Two plastic beams of a wet mop cassette are pushed apart by springs to stretch its belt, and two of these parts guide the rear beam and stop it when the belt is off. From the front beam's outer face, that beam has a 3.96 mm bore 6 mm deep, a spring with a 5 mm inside fills the space behind it, and the rear beam has a 4.25 mm bore from 21 to 26.5 mm, ending in a recess 7.6 mm wide and 3.5 deep. The rear beam must be free to move 3 mm forward and 2.5 mm back from there, the front of a roller that moves with it stands 34 mm behind the datum, and each spring still pushes with about 12 N at the rear stop; 60,000 a year, always damp.

The rear beam's seat is at 26.5 mm and may go back 2.5, so the stop has to stand at 29 mm. A headed pin with a 29 mm shank does it in one piece, cold-headed from 304 wire because it lives in water.

The 4 mm shank runs with 0.25 mm of play in the rear beam and 1 mm inside the spring. In the front beam it is a press fit, and a knurl from 23.5 to 28 mm along the shank lies inside that bore. A plain shank would be only 0.04 mm over the bore, so the knurl's 24 straight ridges are rolled to 4.1 mm over their crests: they bite 0.07 mm deep, and still pass through the rear beam's 4.25 mm bore.

At rest each pin has to hold 12 N. But if the beam is let go from 3 mm forward with the belt off, it runs 5.5 mm while each spring's push falls from about 24 to 12 N. It strikes each head with about 18 N x 5.5 mm = 99 mJ, and to stop that within 0.3 mm takes some 330 N. Whether the press fit bears this in damp plastic is open: before release, pins in soaked beams must be tried with repeated blows of this kind, and none may creep out toward the roller.

The head is 7 mm across, to enter the recess, and only 1.4 high. With the beam pushed 3 mm forward, the roller comes to 31 mm and the head ends at 30.4, so about 0.6 mm is left.

The part in CadQuery (millimetres):

```python
"""Tie pin."""

import math
import cadquery as cq


def headed(d, length, head, height):
    """A cold-headed pin; the head stands on z = 0 and the shank points down."""
    return (
        cq.Workplane("XZ")
        .moveTo(0, -length)
        .lineTo(d / 2 - 0.3, -length)
        .lineTo(d / 2, 0.3 - length)
        .lineTo(d / 2, 0)
        .lineTo(head / 2, 0)
        .lineTo(head / 2, height - 0.4)
        .tangentArcPoint((head / 2 - 0.4, height), relative=False)
        .lineTo(0, height)
        .close()
        .revolve(360, (0, 0, 0), (0, 1, 0))
    )


TIE_PIN = (4, 29, 7, 1.4)
KNURL, KNURL_D, RIDGES = (23.5, 28), 4.1, 24  # from and to along the shank; over its crests


def make_tie_pin():
    """Its rolled knurl bites in the front beam's bore."""
    (start, end), radii = KNURL, (KNURL_D / 2, KNURL_D / 2 - 0.2)  # the ridges' feet lie inside the shank
    corners = [
        (radii[k % 2] * math.cos(math.pi * k / RIDGES), radii[k % 2] * math.sin(math.pi * k / RIDGES))
        for k in range(2 * RIDGES)
    ]
    knurl = cq.Workplane("XY").workplane(offset=-end).polyline(corners).close().extrude(end - start)
    return headed(*TIE_PIN).union(knurl)


result = make_tie_pin()
```
